A worm gearbox turns the friction wheel of a welding roller stand through this shaft, at up to 4 rpm and 50 N m. Distances run from the mouth of the gearbox's hollow shaft, which is 78 mm long, 18 mm in bore and 30 mm outside; a loose ring 5 mm thick and 30 mm across, bevelled by 4 mm at its bore, lies on that mouth, and the wheel's hub, with a 20 mm bore, reaches from 43 to 93 mm. Both bores have 6 mm keyways, the wheel has no bearing beyond it and is pushed down with 2.03 kN at 68 mm, and the set sells 1,000 a year.

The overhung wheel bends the shaft by 2.03 kN × 68 mm = 138 N m, and the bending reverses with every turn. On the 18 mm seat alone that would be 138,000 / 573 = 241 MPa. I therefore turn it from quenched and tempered 42CrMo4 and give the shoulder a 4 mm fillet, for which the ring's bevel leaves room.

A 30 mm collar also relieves the seat. An M10 screw in the gearbox end pulls it, through the ring, against the hollow shaft's face, so that both shafts share the bending. The collar runs on to 43 mm and stops the wheel.

Both seats are 0.02 mm under size. Each has a keyway 6 mm wide, 32 mm long and 3.5 mm deep. The one in the gearbox lies between 18 and 50 mm inside, away from the bent end and short of the screw's hole.

Each end stops 1 mm short of its bore's end, so that the washers press on hollow shaft and hub. An M6 thread holds the wheel.

CAD program (build123d, mm):

```python
"""Drive shaft. It leaves the worm box's hollow shaft at z = 0."""

from build123d import *

FRICTION_W = 50
GEAR_X = -107  # middle of the worm box from the wheels' plane
HOLLOW_BORE = 18
HOLLOW_L = 78
WHEEL_SEAT_D = 20
SHAFT_COLLAR_D = 30
SHAFT_FILLET = 4  # where the overhung wheel bends it most
SHAFT_RING_L = 5
SHAFT_PLAY = 0.02
SHAFT_COLLAR_L = -GEAR_X - HOLLOW_L / 2 - FRICTION_W / 2
DRAW_M = 10
SHAFT_LOW = 1 - HOLLOW_L  # it stops 1 short of the draw washer
SHAFT_HIGH = SHAFT_COLLAR_L + FRICTION_W - 1  # it stops 1 short of the end washer
SHAFT_EDGE = 1
SHAFT_M = 6
SHAFT_THREAD_L = 18
KEY_W = 6
KEY_L = 32
KEY_IN_SHAFT = 3.5
BOX_KEY_AT = -34  # between the bent end and the hole for the draw screw
KEY_SEATS = ((HOLLOW_BORE, BOX_KEY_AT), (WHEEL_SEAT_D, SHAFT_COLLAR_L + FRICTION_W / 2))
CUT = Mode.SUBTRACT


def at_x(x):
    """Drawn in y and z, extruded toward +x."""
    return Plane.YZ.offset(x)


def at_z(z):
    """Drawn in x and y, extruded toward +z."""
    return Plane.XY.offset(z)


def circles(plane, d, *centres):
    with BuildSketch(plane) as sketch:
        with Locations(*(centres or [(0, 0)])):
            Circle(d / 2)
    return sketch.sketch


def outline(plane, *corners):
    """A polygon; a third number rounds that corner."""
    with BuildSketch(plane) as sketch:
        Polygon(*[c[:2] for c in corners], align=None)
        for c in corners:
            if len(c) > 2:
                fillet(sketch.vertices().sort_by_distance((c[0], c[1], 0))[0], c[2])
    return sketch.sketch


def half_section(*corners):
    """Radii and heights of a piece that is round about z."""
    return outline(Plane.XZ, *corners)


def lug(plane, d, start, end):
    """A bar with round ends between two centres."""
    with BuildSketch(plane) as sketch:
        SlotCenterPoint(((start[0] + end[0]) / 2, (start[1] + end[1]) / 2), end, d)
    return sketch.sketch


box_seat, wheel_seat, collar = (HOLLOW_BORE - SHAFT_PLAY) / 2, (WHEEL_SEAT_D - SHAFT_PLAY) / 2, SHAFT_COLLAR_D / 2
with BuildPart() as shaft:
    revolve(half_section((0, SHAFT_LOW), (box_seat, SHAFT_LOW), (box_seat, SHAFT_RING_L, SHAFT_FILLET),  # keyed shaft 18, DIN 6885
                         (collar, SHAFT_RING_L), (collar, SHAFT_COLLAR_L),
                         (wheel_seat, SHAFT_COLLAR_L), (wheel_seat, SHAFT_HIGH), (0, SHAFT_HIGH)))
    ends = shaft.edges().filter_by(GeomType.CIRCLE).sort_by(Axis.Z)
    chamfer([ends[0], ends[-1]], SHAFT_EDGE)
    for d, z in KEY_SEATS:
        extrude(lug(at_x(d / 2 - KEY_IN_SHAFT), KEY_W, (0, z - (KEY_L - KEY_W) / 2), (0, z + (KEY_L - KEY_W) / 2)), KEY_W, mode=CUT)
    extrude(circles(at_z(SHAFT_LOW), DRAW_M), SHAFT_THREAD_L, mode=CUT)
    extrude(circles(at_z(SHAFT_HIGH), SHAFT_M), -SHAFT_THREAD_L, mode=CUT)

result = shaft.part
```
